Inside a vacuum drying oven, four uprights on the side walls carry the wire clips on which a shelf slides. Design the upright. Heights count from its middle, depths from the chamber's wall.

- Two M4 studs at ±108 mm reach 16 mm from the wall. Their 12 x 1 mm heads and 10 mm distance tubes, 8 mm outside, set an 11 mm seat for the part.
- Clips of 2.5 mm wire fit at three heights: -45, 6 and 57 mm. Each has a level arm there and a 45° brace that enters 30 mm lower. Behind the part's front, a clip needs 10 mm of depth.
- The shelf is 277 mm wide, centred between walls 304.8 mm apart.
- Load: 100 N on the shelf. Pulled out 38 mm, it puts about 30 N on each front clip.
- Clips must go in and out by hand, and the part must come out for cleaning with alcohol.
- Hot wall, vacuum, water vapour; no trapped air.
- 1,600 a year.

The clips need free space behind a perforated face, so I fold a channel that stands on its two legs against the wall. It is laser-cut and bent from 1.21 mm stainless 304, which bears the heat, the vapour and the alcohol.

The channel is 12.2 mm deep. Its face then lies on the 11 mm seat just as its legs reach the wall, and the clips have the depth they need. Between opposite faces there are 304.8 - 2 × 12.2 = 280.4 mm, so the shelf has 1.7 mm on each side.

Each level has a 3 mm round hole for the arm. Its centre is 0.25 mm high, so that the wire rests on its lower edge at the right height. A slot 3 mm wide and 5 mm high, 30.5 mm below the arm, admits the slanting brace.

Two 4.5 mm holes take the studs. The channel is 25 mm wide and 258 mm long, and its open ends let the air out.

CAD program (CadQuery, mm):

```python
"""Shelf standard. Channel that stands on its legs against the wall. Origin: the middle of its face, y up."""

import cadquery as cq

COVER_T, COVER_R = 1.21, 1.21  # 18 gauge sheet and its inside bend radius
CLEAR = {3: 3.4, 4: 4.5, 5: 5.5, 6: 6.6, 8: 9}  # clearance holes
STUD_FOOT_T = 1
STANDARD_L = 258
STANDARD_W = 25
SLEEVE_L = 10
STANDARD_H = STUD_FOOT_T + SLEEVE_L + COVER_T
STANDARD_STUD_UP = (-108, 108)
CLIP_WIRE = 2.5
CLIP_DROP = 30
CLIP_LEVELS = (-45, 6, 57)
CLIP_HOLE, CLIP_SLOT_L, CLIP_SLOT_DROP = 3, 5, CLIP_DROP + 0.5


def channel(width, height, length, thick, radius):
    """U channel along y, whose back lies on the xy plane and whose legs point down."""
    base = cq.Workplane("XY", origin=(0, 0, -height))
    inside = (
        base.box(width - 2 * thick, length, height - thick, centered=(True, True, False))
        .edges("|Y and >Z")
        .fillet(radius)
    )
    return (
        base.box(width, length, height, centered=(True, True, False))
        .edges("|Y and >Z")
        .fillet(radius + thick)
        .cut(inside)
    )


standard = (
    channel(STANDARD_W, STANDARD_H, STANDARD_L, COVER_T, COVER_R)
    .faces(">Z")
    .workplane(origin=(0, 0, 0))
    .pushPoints([(0, up) for up in STANDARD_STUD_UP])
    .circle(CLEAR[4] / 2)
    .pushPoints([(0, up + (CLIP_HOLE - CLIP_WIRE) / 2) for up in CLIP_LEVELS])
    .circle(CLIP_HOLE / 2)
    .pushPoints([(0, up - CLIP_SLOT_DROP) for up in CLIP_LEVELS])
    .slot2D(CLIP_SLOT_L, CLIP_HOLE, 90)
    .cutBlind(-COVER_T)
)

result = standard
```
